This threaded body holds an M18 inductive sensor in an 18.5 mm bracket hole and screens its 613 kHz coil sideways; 200,000 are needed a year. Measured from the sensing face, it takes a plastic cup with a flange 15.4 mm across and 1 mm long, then a 13.8 mm skirt with 14.1 mm press rings, ending at 14 mm; electronics within 11.8 mm diameter; and, from 32 to 38 mm, an elastomer plug 15.2 mm across carrying an O-ring of 1 mm cord. Two M18 x 1 nuts, each 4 mm thick, clamp a 2.6 mm washer and a 5 mm bracket with 15 mm of adjustment, pulling the body with 19.4 kN at 70 N m anywhere along the thread, while the fitter holds it with a spanner in wet, oily surroundings.

The section under the thread decides this part. C360 brass turns cleanly from tube, screens the coil with little loss and is nickel plated against the wet.

The bore is 14 mm round the cup, then tapers to 12.5 mm. With a root of about 16.7 mm, 65 mm² remain, and 19.4 kN makes 299 MPa against a yield of about 310 MPa, a margin of only 4%. Tightening the front nut also twists the body with about 36 N m; on the thread's stress diameter of 17.06 mm, which leaves 75 mm², pull and twist together make about 285 MPa, so the body holds at this pull, with little to spare. That counts on dry threads, with a factor of 0.2 between torque and pull. Oil lowers it to about 0.15; 70 N m then pulls with 25.9 kN, which alone makes 346 MPa, and the body yields. Thread and nuts must therefore be wiped clean of oil and dry before they are tightened. The plug's 15 mm bore would leave 42 mm² at the root and 460 MPa, so it takes only the last 6 mm, where a nut at the thread's end has already taken up part of the pull.

A recess 15.7 mm across and 1 mm deep sets the cup flush. Tapered mouths 0.7 mm long lead in the press rings and the O-ring. The thread zone is 34 mm long and runs out to a 16.5 mm band. Two flats 17 mm apart take the spanner; they cut the thread's crests but not its root.

CAD program (build123d, mm):

```python
"""Barrel."""

from build123d import *

THREAD_D = 18
THREAD_L = 34
BARREL_L, BAND_D = 38, 16.5
THREAD_CHAMFER, EDGE, RECESS_D = 0.65, 0.2, 15.7
FLATS_AF = 17
FLATS_L = 8
TUBE_BORE, CLAMP_SEAT_D = 12.5, 15
CUP_SEAT_D, CUP_SEAT_L, TAPER_L = 14, 14.3, 1.3
LEAD_L, LEAD_H = 0.7, 0.25  # lead-ins for the cup's rings and the O-ring
FLANGE_L = 1
SPIGOT_L = 6


def turned(*outline, mode=Mode.ADD):
    """Revolves an outline of (x, diameter) corners about the axis."""
    with BuildSketch(mode=Mode.PRIVATE) as section:
        Polygon(*[(x, d / 2) for x, d in outline], align=None)
    return revolve(section.sketch, Axis.X, mode=mode)


def across(x):
    return Plane.YZ.offset(x)


seat_x, start_d = BARREL_L - SPIGOT_L, THREAD_D - 2 * THREAD_CHAMFER
with BuildPart() as barrel:
    turned((0, 0), (0, start_d), (THREAD_CHAMFER, THREAD_D), (THREAD_L - (THREAD_D - BAND_D) / 2, THREAD_D),
           (THREAD_L, BAND_D), (BARREL_L - EDGE, BAND_D), (BARREL_L, BAND_D - 2 * EDGE), (BARREL_L, 0))
    turned((0, 0), (0, RECESS_D), (FLANGE_L, RECESS_D), (FLANGE_L, CUP_SEAT_D + 2 * LEAD_H),
           (FLANGE_L + LEAD_L, CUP_SEAT_D), (CUP_SEAT_L, CUP_SEAT_D), (CUP_SEAT_L + TAPER_L, TUBE_BORE),
           (seat_x, TUBE_BORE), (seat_x, CLAMP_SEAT_D), (BARREL_L - LEAD_L, CLAMP_SEAT_D),
           (BARREL_L, CLAMP_SEAT_D + 2 * LEAD_H), (BARREL_L, 0), mode=Mode.SUBTRACT)
    with BuildSketch(across(THREAD_L)):  # spanner flats
        with PolarLocations(FLATS_AF / 2, 2, start_angle=90):
            Rectangle(THREAD_D, THREAD_D, align=(Align.MIN, Align.CENTER))
    extrude(amount=-FLATS_L, mode=Mode.SUBTRACT)

result = barrel.part
```
